To check a joint simulator without a specimen, we fit a dummy ball joint. You design the stem that holds its ball at the machine's centre.

Datum is the mouth of the upper holder's socket, on its axis, z up into the socket. The socket is 20 H7 and 30 mm deep. Two M8 set screws come in from one side at z = 9 and z = 21; they must hold the stem and fix its angle.

The ceramic ball is 28 mm across, its centre at z = −58. A 14 mm bore runs from its top down to the centre.

The load is 4,500 N through the ball's centre, along the stem or, when the arm is swung out, square to it. Friction in the ball adds about 5 N m of twist. Salt fluid runs over it. 15 a year.

The square pull governs: 4,500 N × 58 mm = 261 N m at the socket's mouth. A 14 mm stem all the way up would see nearly 980 MPa there.

So the stem tapers with the bending. It is 20 mm at the mouth, 333 MPa, and reaches 14 mm at z = −42, where 72 N m give 270 MPa. In between it peaks near 350 MPa. The last 16 mm stay cylindrical for the ball's bore, and the end lies at the ball's centre.

That stress and the salt fluid together ask for a hardenable stainless steel. I turn it from 420, harden it and grind the fits. The shank has 0.02 mm of play in the socket.

A flat, 8.5 mm from the axis, faces the set screws. It fixes the angle, takes the twist, and keeps the screws' marks off the ground diameter. It starts 4.5 mm inside the mouth, so the full round section carries the bending there.

The part in CadQuery (millimetres):

```python
"""Dummy stem."""

import cadquery as cq

RUN = 0.04
CLOSE = 0.02  # clearance of a locating fit
BOW_CENTRE = (8, 12)
BOW_IN = 108
BOW_UNDER = BOW_CENTRE[1] + BOW_IN
HOLDER_L = 62
STEM_D = 14
SOCKET_D, SOCKET_L, SOCKET_FLAT, SOCKET_SCREW_Z = 20, 30, 8.5, (9, 21)
LEAD_IN = 0.5

STEM_L, NECK_L = BOW_UNDER - HOLDER_L, 16

shank, neck = SOCKET_D - CLOSE, STEM_D - RUN
flat_z = SOCKET_SCREW_Z[0] - 4.5

stem = (
    cq.Workplane("XZ")
    .polyline([
        (0, SOCKET_L),
        (shank / 2, SOCKET_L),
        (shank / 2, 0),
        (neck / 2, NECK_L - STEM_L),
        (neck / 2, -STEM_L),
        (0, -STEM_L),
    ])
    .close()
    .revolve(360, (0, 0, 0), (0, 1, 0))
    .faces(">Z").edges().chamfer(1)
    .faces("<Z").edges().chamfer(LEAD_IN)
)

flat = cq.Workplane("XY", origin=(0, SOCKET_FLAT, flat_z)).box(
    2 * SOCKET_D, SOCKET_D - SOCKET_FLAT, SOCKET_L - flat_z, centered=(True, False, False)
)

result = stem.cut(flat)
```
